- Joins a suction tube to the frame of a pool cleaner, and is the face against which a rubber valve seals.
- Datum: the rim of the frame's socket; heights up the tube's axis, mm.
- Socket: ASA, 44.7 across at the rim, 44.5 at -7.
- Tube: ASA, 55 outside, lower end at +34; 51 inside there, 50.8 at +44.
- The frame's saddle surrounds the space between: 47.4 across at the rim, 47.8 at +8, 55.4 at +31.
- The valve's inlet, 36.8 across, comes up from below and must turn freely. Its lip, 43.2 across, presses upward at -7. Above, the valve is up to 36.8 across and needs to move.
- Load: 60 N up the axis, six times a second; 0.5 bar of suction inside.
- Chlorinated water. Yearly need 20,000.

Two permanent watertight joints to ASA neighbours suggest ASA and cement. The piece is a stepped sleeve 51 mm long, injection moulded and parted at the cone's wide end, so that one core forms the whole bore.

Its foot fills the socket for 7 mm, and a shoulder stands on the socket's rim. A cone then widens from 46.8 to 55 mm inside the saddle, and a spigot enters the tube for 10 mm. Both joints have 0.05 mm a side for cement. Over the spigot, 60 N / (π x 51 x 9) is 0.04 MPa.

The bore at the foot is 37.2 mm, so the valve's inlet has 0.2 mm a side and turns. That leaves a flat ring 3 mm wide under which the lip seals: 60 N over 380 mm² is 0.16 MPa, gentle on rubber. Suction presses the lip home, so no clamp is needed. Above the inlet the bore opens out along the cone and gives the valve room to move.

The part in CadQuery (millimetres):

```python
"""Seat. Its origin is the foot's lower face, 7 mm below the socket's rim. The stations (_AT, _END) are 19 more than heights from that rim."""

import math
import cadquery as cq

DRAFT = 0.6
SLOPE = math.tan(math.radians(DRAFT))
SEAT_AT, SOCKET_END, CONE_AT, TUBE_AT = 12, 19, 28, 53
THROAT_R = 22
INLET_AT = -14
TUBE_R, SEAT_NECK_R = 27.5, 23.4
TUBE_BORE_R, SEAT_BORE_R, SEAT_SPIGOT, CEMENT = 25.5, 18.6, 10, 0.05


def turned(corners, start=0):
    """The half section of a round piece, from (radius, height) corners; start is the height of its origin."""
    return cq.Workplane("XZ").polyline([(r, z - start) for r, z in corners]).close()


def throat_bore(station):
    return THROAT_R + (station - INLET_AT) * SLOPE


def tube_bore(station):
    return TUBE_BORE_R - (station - TUBE_AT) * SLOPE


end, foot = TUBE_AT + SEAT_SPIGOT, throat_bore(SEAT_AT) - CEMENT
seat = turned([(SEAT_BORE_R, SEAT_AT), (foot - 0.4, SEAT_AT), (foot, SEAT_AT + 0.6),  # the valve's lip bears on this face
               (throat_bore(SOCKET_END) - CEMENT, SOCKET_END), (SEAT_NECK_R - 0.1, SOCKET_END),  # it stands on the socket's rim
               (SEAT_NECK_R, CONE_AT), (TUBE_R, TUBE_AT - 1.4), (TUBE_R, TUBE_AT),  # cone
               (TUBE_BORE_R - CEMENT, TUBE_AT), (tube_bore(end) - CEMENT, end - 0.8), (tube_bore(end) - 0.6, end),  # spigot
               (TUBE_BORE_R - 1.9, end), (TUBE_BORE_R - 2.1, TUBE_AT - 3),
               (SEAT_NECK_R - 2.6, CONE_AT), (SEAT_BORE_R + 0.08, SOCKET_END - 1)], SEAT_AT).revolve(360, (0, 0, 0), (0, 1, 0))

result = seat
```
